Three 34.5 kV leads come down behind the upper rear clamp of a transformer core, under oil. Each needs a support that holds it away from the earthed steel. Quantity is 600 a year.

The clamp's top flange is flat, 8 mm thick, and has a 13 mm hole for an M12 bolt; that hole is the datum. The flange ends 26 mm behind it. The lead runs vertically, 89 mm behind it, and with its paper wrapping needs a 7.5 mm passage. In front, core steel rises 51 mm from the datum. Behind, the tank's earthed rear wall stands 131 mm from the datum, and the tank's rim, past which the core is lowered with these supports on it, 116 mm. The bolt's washer is 24 mm across.

Keep at least 28 mm between the lead and any earthed metal. Mechanical load is slight: in a short circuit on the low-voltage side, neighbouring leads push each other with about 1 N per metre. The part is dried together with the coils and then lives in hot oil.

All this part does is hold a wire at a distance, so it is a plain bar with two holes. Densified wood insulates under oil, can be dried with the coils, and is stiff enough to stand out from one bolt.

The bar is sawn from 30 x 30 mm strip, 133 mm long. Thirty millimetres takes the 24 mm washer with 3 mm on each side. The holes are 89 mm apart: 13 mm for the bolt and 7.5 mm for the lead. 

From the edge of the lead's hole to the end of the steel flange is 89 - 26 - 3.75 = 59 mm, twice the 28 required. That matters because the path there runs along the wood's surface, which holds less voltage than clear oil. The tank's wall is nearer: 131 - 89 - 3.75 = 38 mm from the hole's edge, 10 mm more than required, and the last 20 mm of that is clear oil.

The bar runs 22 mm past each hole's centre, so the wood doesn't split out at its ends, and it stays 29 mm short of the core. Its rear end, 89 + 22 = 111 mm behind the bolt, passes the tank's rim with 5 mm to spare.

The part in OpenSCAD (millimetres):

```openscad
// Lead cleat. Holds an HV lead off the rear clamp; its origin is its bolt.

$fn = 96;

M12_HOLE = 13;
CORE_STEPS = [[270, 74], [240, 144], [200, 196], [150, 236], [90, 264]];  // strip width, and depth of the stack over that packet
CORE_D = CORE_STEPS[len(CORE_STEPS) - 1][1];
LINER_T = 3;
CLAMP_BACK = CORE_D / 2 + LINER_T;
CLAMP_HOLE = 34;
CLAMP_LINE = CLAMP_BACK + CLAMP_HOLE;
LEAD_LINE = 258;
LEAD_HOLE = 7.5;
LEAD_REACH = LEAD_LINE - CLAMP_LINE;
CLEAT_END = 22;
WOOD_T = 30;
eps = 0.01;

module hole(d) {
    translate([0, 0, -eps])
        cylinder(d = d, h = WOOD_T + 2 * eps);
}

difference() {
    translate([-WOOD_T / 2, -CLEAT_END, 0])
        cube([WOOD_T, LEAD_REACH + 2 * CLEAT_END, WOOD_T]);
    hole(M12_HOLE);
    translate([0, LEAD_REACH, 0])
        hole(LEAD_HOLE);
}
```
